In a small laminated solar panel, this layer lies between a 60 x 60 mm circuit board and a string of brittle cells; it must cushion the cells, then bond and seal them to the board when the stack is pressed under vacuum at 135 °C. Measured from the panel's centre, the cells cover ±26 mm in x and ±25.05 mm in y, and 0.1 mm thick ribbons run under them along x = 0. Two solder pads, 3 mm square, sit on the board at x = 0, y = ±27 mm; ribbons are hand-soldered to them after this layer is in place, and the layer must stay at least 2 mm away from the pads. The panel is used outdoors for two years, and 50,000 are made a year.

The layer has to melt, flow round the ribbons and cure into a seal, so it is uncured EVA solar film. At 0.45 mm it is over four times as thick as the ribbons that sink into it.

The outline is the board's own 60 mm square. The only features are two notches, one round each pad. Each is 11 mm wide and reaches 7 mm in from the edge. That leaves 4 mm beside the pad and 2.5 mm on its inner side, so the iron stays clear of the film. The notches open to the edge, which lets the iron in from outside.

They reach about 2 mm under the end cells, and I accept this small overhang until molten EVA fills it.

A steel-rule die cuts each sheet from the roll in one stroke. The notches' inner corners have a 3 mm radius, which a bent rule can follow.

The model, in FreeCAD:

```python
"""Rear encapsulant."""

import FreeCAD as App
import Part
from FreeCAD import Vector

SIDE = 60
EVA_T = 0.45
NOTCH_W, NOTCH_DEPTH, NOTCH_R = 11, 7, 3  # the film keeps 2.5 to 4 away from the board's solder pads, clear of the iron

notches = []
for y in (-SIDE / 2, SIDE / 2):
    notch = Part.makeBox(NOTCH_W, 2 * NOTCH_DEPTH, EVA_T, Vector(-NOTCH_W / 2, y - NOTCH_DEPTH, 0))
    upright = [e for e in notch.Edges if abs(e.tangentAt(e.FirstParameter).z) > 0.99]
    notches.append(notch.makeFillet(NOTCH_R, upright))

result = Part.makeBox(SIDE, SIDE, EVA_T, Vector(-SIDE / 2, -SIDE / 2, 0)).cut(notches)
Part.show(result)
```
